A gripper finger must turn to any heading under this sleeve and then be locked, while air at -80 to +100 kPa passes through the joint. Counting from the face where the two meet, the finger's stem has a 5.45 mm spigot that rises 3.8 mm, with a 4 x 1 mm O-ring centred at 1.95 mm in a groove 4 mm across, and a split clamp with a 7.2 mm bore reaches up to 3.5 mm, with an inner groove 8.4 mm across and 3.2 mm wide centred on the face and shared equally with the stem's collar. Above, at 10.5 mm, a rod's 8 mm hexagonal shoulder seats on a 5 x 1 mm O-ring, and its M5 end reaches down 6.3 mm with no full thread in the top 1.2 mm; the finger pushes sideways with 2.9 N at 48.5 mm below the datum, and 1,600 sleeves are made a year.

The swivel end follows the clamp: a collar 8.2 mm across and 1.5 mm thick for the groove, then a 7.2 h8 neck for the bore. Collar, neck and socket are turned in one chucking, so the finger runs true.

The socket is 5.5 H8 and 4.3 mm deep. It squeezes the O-ring's cord to 0.75 mm. A 20 degree lead-in starts at 6.3 mm, wider than the ring, and ends at 1.1 mm, below the ring's groove, so the ring is pressed in gradually and seals on the straight bore.

At the top, a 5.2 mm throat 2 mm deep clears the rod's run-out, which leaves about 4 mm of M5 thread. The hexagon is 9 mm across flats, keeping 0.8 mm round the 7.4 mm seal recess, and stops 0.1 mm above the clamp.

Brass turns cleanly and gives the ring a smooth bore. The neck's 0.85 mm wall sees about 6 MPa in bending.

The part in CadQuery (millimetres):

```python
"""Sleeve."""

import math

import cadquery as cq

PORT_D = 5
THROAT_D, THROAT_DEPTH = 5.2, 2  # clears the run-out of the rod's M5 end
SEAL_DEPTH = 0.8
RECESS_D = 7.4
BREAK = 0.3  # broken edges of the hexagon
STEM_Z = 38
HEX_AF, HEX_CORNERS, HEX_H = 9, 9.9, 6.9
SWIVEL_Z = 48.5
SWIVEL_L = SWIVEL_Z - STEM_Z  # stem and sleeve are equally long
NECK_D, COLLAR_D, COLLAR_H, COLLAR_BREAK = 7.2, 8.2, 1.5, 0.15
SOCKET_D = 5.5
SOCKET_DEPTH = 4.3
MOUTH_D, MOUTH_L = 6.3, 1.1  # 20 degree lead-in, which starts outside the O-ring


def section(*points):
    """Half the section of a round piece, from (diameter, z) corners."""
    return cq.Workplane("XZ").polyline([(d / 2, z) for d, z in points]).close()


def hexagon(across_flats, z=0):
    return cq.Workplane("XY", origin=(0, 0, z)).polygon(6, across_flats / math.cos(math.pi / 6))


def port_mouth(z):
    """Corners of the O-ring's recess and of the throat over an M5 port, from the face at z downward."""
    return [(RECESS_D, z), (RECESS_D, z - SEAL_DEPTH), (THROAT_D, z - SEAL_DEPTH), (THROAT_D, z - THROAT_DEPTH)]


def port(z):
    """Half the section of an M5 port, from the face at z down to z = 0."""
    return section((0, z), *port_mouth(z), (PORT_D, z - THROAT_DEPTH), (PORT_D, 0), (0, 0))


def swivel_half(z, way):
    """Corners of hexagon, neck and collar, from the threaded end at z to the swivel's face."""
    corners = [
        (HEX_CORNERS - 3 * BREAK, 0), (HEX_CORNERS, BREAK), (HEX_CORNERS, HEX_H - BREAK), (HEX_CORNERS - 2 * BREAK, HEX_H),
        (NECK_D, HEX_H), (NECK_D, SWIVEL_L - COLLAR_H), (COLLAR_D, SWIVEL_L - COLLAR_H),
        (COLLAR_D, SWIVEL_L - COLLAR_BREAK), (COLLAR_D - 2 * COLLAR_BREAK, SWIVEL_L),
    ]
    return [(d, z + way * along) for d, along in corners]


result = (
    section((0, SWIVEL_L), *swivel_half(SWIVEL_L, -1), (MOUTH_D, 0), (SOCKET_D, MOUTH_L),
            (SOCKET_D, SOCKET_DEPTH), (0, SOCKET_DEPTH))
    .revolve(360, (0, 0, 0), (0, 1, 0))
    .intersect(hexagon(HEX_AF).extrude(SWIVEL_L))
    .cut(port(SWIVEL_L).revolve(360, (0, 0, 0), (0, 1, 0)))
)
```
